The midpoint of a two-thyristor module leaves the case through this terminal, from a soldered island up to an M5 cable screw. 50,000 are needed a year.

Datum: centre of the lid's slot in plan; z = 0 at the top of the solder on the island.
- Island: from x = 2 mm, y = ±6.5 mm. A chip begins at x = 9.4 mm.
- Soft gel up to z = 10 mm; hard epoxy from 11 to 16.5 mm, which must hold the part.
- Lid: slot 1.4 × 12 mm, top at z = 24 mm. It is lowered over the part after soldering.
- Screw axis at x = 6 mm; a loose nut's top at z = 24.4 mm. The part must trap the nut. Heights vary by 0.5 mm.
- Current: 178 A rms.
- Cable: 100 N upward, 3 N m on the screw.
- Movement of the epoxy must not load the solder.

The lid has to pass over it, so the top stays upright until then and is folded over the nut afterwards. That calls for soft, conductive strip: copper, 10 × 0.91 mm, from a progressive die, nickel-plated.

The foot keeps the full 10 mm. Above it the strip loops out to x = 7.5 mm and back within the gel, so movement bends the loop and spares the solder. In the epoxy a 2 mm hole lets resin through to lock the leg. There the section is 7.3 mm², or 24 A/mm², which only a short, cooled strip can bear.

A neck of 8.2 mm places the fold. The screw's slot is 6.5 mm long, which takes up 0.75 mm of height error each way.

The 100 N pull is not met: 600 N mm on 1.13 mm³ is 530 MPa, and the fold yields. Thicker strip would stiffen the loop, so heavy cables need support.

The model, in OpenSCAD:

```openscad
// Common terminal.

$fn = 96;

BASE_T = 3.04;
TOP_Z = 28.5;
SOLDER = 0.1;  // each soldered joint is drawn as the gap that its solder fills
CERAMIC_T = 0.63;
FOIL_T = 0.3;
FOIL_Z = BASE_T + SOLDER;
CERAMIC_Z = FOIL_Z + FOIL_T;
ISLAND_Z = CERAMIC_Z + CERAMIC_T;
STACK_Z = ISLAND_Z + FOIL_T + SOLDER;
STRAP_W = 10;
STRAP_T = 0.91;
STRAP_TIP = 6;
STRAP_CHAMFER = 1;
LEG_X = 6;
BEND_R = 1.1;
NECK_W = 8.2;
STRAP_LIFT = 0.4;
K = 0.38;  // neutral line in a tight bend
EYE_L = 6.5;
EYE_W = 5.5;
TOE_X = 2.3;  // foot and relief bend, from the leg
RELIEF_X = 7;
RELIEF_Z = 5;
STRAP_Z = TOP_Z + STRAP_LIFT;
FOLD_R = BEND_R + STRAP_T / 2;  // on the centre line
FOLD_Z = STRAP_Z + STRAP_T / 2 - STACK_Z;  // centre line's height over the foot's underside
NECK_Z = FOLD_Z - FOLD_R;
NECK_L = PI / 2 * (BEND_R + K * STRAP_T);
CAP_Z = [15.5, 21];
ANCHOR_D = 2;  // the epoxy runs through this hole in the leg
ANCHOR_Z = (CAP_Z[0] + CAP_Z[1]) / 2 - STACK_Z;

function heading(a, b) = atan2(b[1] - a[1], b[0] - a[0]);
function left(h) = [-sin(h), cos(h)];

// Points of the bend at b, each with its heading.
function bend(a, b, c, r) =
    let (
        u = (b - a) / norm(b - a),
        v = (c - b) / norm(c - b),
        turn = atan2(u[0] * v[1] - u[1] * v[0], u * v),
        h = heading(a, b),
        side = sign(turn),
        centre = b - u * r * tan(abs(turn) / 2) + side * r * left(h),
        steps = ceil($fn * abs(turn) / 360)
    )
    [for (i = [0:steps])
        let (hi = h + turn * i / steps)
        [centre - side * r * left(hi), hi]];

// Section of a strip that is bent along a centre line.
module bent_strip(points, thickness) {
    n = len(points);
    line = concat(
        [[points[0], heading(points[0], points[1])]],
        [for (i = [1:n - 2])
            each bend(points[i - 1], points[i], points[i + 1], BEND_R + thickness / 2)],
        [[points[n - 1], heading(points[n - 2], points[n - 1])]]
    );
    polygon(concat(
        [for (p = line) p[0] + left(p[1]) * thickness / 2],
        [for (i = [len(line) - 1:-1:0]) line[i][0] - left(line[i][1]) * thickness / 2]
    ));
}

// The epoxy cap holds its leg, and the relief bend in the gel keeps what the cap yields off the soldered foot.
// Its top is folded over the nut, toward +x.
module terminal() {
    tip_x = LEG_X + STRAP_TIP;
    difference() {
        rotate([90, 0, 0])
            linear_extrude(STRAP_W, center = true)
                bent_strip([
                    [TOE_X, STRAP_T / 2], [RELIEF_X, STRAP_T / 2],
                    [RELIEF_X, RELIEF_Z], [0, RELIEF_Z],
                    [0, FOLD_Z], [tip_x, FOLD_Z]
                ], STRAP_T);

        for (side = [0, 1]) mirror([0, side, 0]) {
            // chamfered tip
            translate([tip_x, STRAP_W / 2, FOLD_Z])
                rotate(45)
                    cube([STRAP_CHAMFER * sqrt(2), 4 * STRAP_CHAMFER, 2 * STRAP_T], center = true);
            // neck at the fold
            translate([-FOLD_R, NECK_W / 2, NECK_Z])
                cube([2 * FOLD_R, STRAP_W - NECK_W, NECK_L]);
        }

        // the screw's slot
        translate([LEG_X, 0, FOLD_Z])
            linear_extrude(2 * STRAP_T, center = true)
                hull()
                    for (x = [-1, 1] * (EYE_L - EYE_W) / 2)
                        translate([x, 0]) circle(d = EYE_W);

        translate([0, 0, ANCHOR_Z])
            rotate([90, 0, 90])
                cylinder(d = ANCHOR_D, h = 2 * STRAP_T, center = true);
    }
}

terminal();
```
